A robot's spring balancer is a cast can in which a rod pulls a piston against strong compression springs. The cap closes the can's rear end, behind the piston. In normal work it carries nothing. If the rod ever lets go, it must keep piston and springs inside.

- Can: bore 236 mm, flange 276 mm outside, sixteen M10 threads 30 deep on a 256 mm circle.
- The piston comes within 8.3 mm of the can's end face. Its flat back is 80 mm across, with an M30 hole through the middle in which the rod's end lies 16 mm deep.
- The springs push with 9 kN in the rest position and up to 27 kN at full stroke, 193 mm further in.
- For service a jack screw must push on the rod's end from outside and move rod and piston forward, to take the 9 kN off the pin at the rod's front end.
- Air must be able to pass while the piston moves.
- 120 a year, in a dusty hall.

The case that counts is a broken rod. At rest the piston would move only a few millimetres, but from full stroke it would be thrown 193 mm, so the static 27 kN is not the whole load. The cap is a solid disc of S355, 24 mm thick. Held at the can's bore and pushed over the piston's 80 mm back, it sees about 53 MPa at 27 kN, and about twice that at the edge of its centre hole. That leaves about three times to the yield point, but it does not cover the blow. From full stroke the springs give up about 3.5 kJ, 18 kN on average over 193 mm, and to stop that within 5 mm takes some 700 kN. The cap will bend for good, and whether it still holds the piston is to be tested before any cap goes into use.

Sixteen M10 screws share the static load at 1.7 kN each. In such a blow it would be 44 kN each, and class 8.8 breaks at 46 kN, so they must be class 12.9, which breaks at 70 kN. Their heads sink 11 mm into the cap, so M10 × 40 screws reach 27 mm into the can.

A spigot 4 mm long centres the cap with 0.08 mm of play on the radius and stays 4 mm clear of the piston. One M16 × 1.5 thread through the middle serves as air vent and takes the jack screw. A full stroke pulls 193 mm of the 40 mm rod out of the can, which draws in about a quarter of a litre of air, and through an open hole the hall's dust would come with it. So a bought breather plug with a sintered bronze filter sits in the thread, and comes out for the jack screw. Such plugs have the fine thread, so the jack screw must be M16 × 1.5 too.

It is a round part, so it is turned, then drilled on the mill.

The part in build123d (millimetres):

```python
"""Balancer cap."""

from collections import namedtuple
from math import acos, cos, radians, sin, tan
from build123d import *

LEAD_IN = 0.8  # chamfer on bores, spigots and shaft ends
WIDE_PLAY = 0.08
POINT = 118  # of a drill
PITCH = {3: 0.5, 4: 0.7, 5: 0.8, 6: 1, 8: 1.25, 10: 1.5, 12: 1.75, 16: 2, 20: 2.5}
CLEARANCE = {3: 3.4, 4: 4.5, 5: 5.5, 6: 6.6, 8: 9, 10: 11, 12: 13.5, 16: 17.5, 20: 22}
TAP_DRILL = {3: 2.5, 4: 3.3, 5: 4.2, 6: 5, 8: 6.8, 10: 8.5, 12: 10.2, 16: 14, 20: 17.5, 30: 28}
COUNTERBORE = {5: 10, 6: 11, 8: 15, 10: 18, 12: 20, 16: 26, 20: 36}
CAN_R = 130
CAN_WALL = 10
CAN_BOLTS = 128
CAN_SCREWS = 16
CAN_FLANGE = 138
CAN_CAP_T = 24
CUT = Mode.SUBTRACT


def polar(r, angle):
    return r * cos(radians(angle)), r * sin(radians(angle))


def ring(r, count, start=None):
    """Points on a bolt circle, half a step off the x axis unless start says otherwise."""
    return [polar(r, (180 / count if start is None else start) + 360 * k / count) for k in range(count)]


def on(plane, points, height=0):
    return [plane.location * Pos(x, y, height) for x, y in points]


def outline(points, radius=0):
    """A face from corners (x, y) or (x, y, corner radius)."""
    spots, stops = [Vector(*p[:2]) for p in points], []
    for k, p in enumerate(spots):
        r = points[k][2] if len(points[k]) > 2 else radius
        u, v = (spots[k - 1] - p).normalized(), (spots[(k + 1) % len(spots)] - p).normalized()
        half = acos(max(-1, u.dot(v))) / 2
        stops.append([p + u * (r / tan(half)), p + (u + v).normalized() * (r / sin(half) - r), p + v * (r / tan(half))] if r else [p])
    edges = []
    for here, ahead in zip(stops, stops[1:] + stops[:1]):
        edges += [Edge.make_three_point_arc(*here)] if len(here) > 1 else []
        edges.append(Edge.make_line(here[-1], ahead[0]))
    return upward(edges)


def upward(edges):
    """The face inside the edges, looking along +z."""
    face = Face(Wire(edges))
    return face if face.normal_at().Z > 0 else Face(Wire([e.reversed() for e in edges[::-1]]))


def turned(profile, at=Plane.XY, mode=Mode.ADD):
    """Revolves corners (r, z) or (r, z, radius) about the plane's normal."""
    revolve(outline(profile).moved(Plane(at.origin, at.x_dir, -at.y_dir).location), Axis(at.origin, at.z_dir), mode=mode)


def broken(profile, size=LEAD_IN):
    """The anticlockwise profile with a chamfer on each square outside corner."""
    out = []
    for k, p in enumerate(profile):
        u, v = Vector(*profile[k - 1]) - Vector(*p), Vector(*profile[(k + 1) % len(profile)]) - Vector(*p)
        square = p[0] > 0 and abs(u.dot(v)) < 1e-6 and v.cross(u).Z > 0 and min(u.length, v.length) > 2.2 * size
        out += [(p[0] + w.X * size / w.length, p[1] + w.Y * size / w.length) for w in (u, v)] if square else [p]
    return out


Holes = namedtuple("Holes", "places d depth thread thread_depth pitch counterbore countersink ream", defaults=(0, 0, 0, 0, 0, False))


def clear(places, size, depth, counterbore=0, countersunk=False):
    return Holes(places, CLEARANCE[size], depth + 1, counterbore=counterbore and (COUNTERBORE[size], counterbore),
                 countersink=countersunk and round(2.24 * size + 0.4, 1))


def tapped(places, size, depth, pitch=0):
    pitch = pitch or PITCH[size]
    return Holes(places, TAP_DRILL[size], depth + 2 * pitch, size, depth, pitch)


def tapped_through(places, size, depth):
    return tapped(places, size, depth + 2.5 * PITCH[size])


def drill(*patterns):
    for h in patterns:
        r = h.d / 2
        side = [(h.thread / 2, 0), (h.thread / 2, -h.thread_depth), (r, -h.thread_depth)] if h.thread else [(r, 0)]
        if h.counterbore:
            side = [(h.counterbore[0] / 2, 0), (h.counterbore[0] / 2, -h.counterbore[1]), (side[0][0], -h.counterbore[1]), *side[1:]]
        if h.countersink:
            side = [(h.countersink / 2, 0), (r, r - h.countersink / 2)]
        section = outline([(0, 0), *side, (r, -h.depth), (0, -h.depth - r / tan(radians(POINT / 2)))])
        tool = Solid.revolve(section.moved(Plane.XZ.location), 360, Axis.Z)
        add([tool.moved(p) for p in h.places], mode=CUT)


CAN_REGISTER = CAN_R - CAN_WALL - 2
CAN_CAP = broken([(0, -4), (CAN_REGISTER - WIDE_PLAY, -4), (CAN_REGISTER - WIDE_PLAY, 0), (CAN_FLANGE, 0), (CAN_FLANGE, CAN_CAP_T - 8),
                  (CAN_FLANGE - 8, CAN_CAP_T), (0, CAN_CAP_T)])
CAN_CAP_FIXING = clear(on(Plane.XY, ring(CAN_BOLTS, CAN_SCREWS), CAN_CAP_T), 10, CAN_CAP_T, 11)
# M16 x 1.5 for a filter plug, and for the jack screw that takes the springs off the rod's pin
CAN_CAP_VENT = tapped_through(on(Plane.XY, [(0, 0)], CAN_CAP_T), 16, CAN_CAP_T + 4)._replace(d=14.5, pitch=1.5)

with BuildPart() as p:
    turned(CAN_CAP)
    drill(CAN_CAP_FIXING, CAN_CAP_VENT)

result = p.part
```
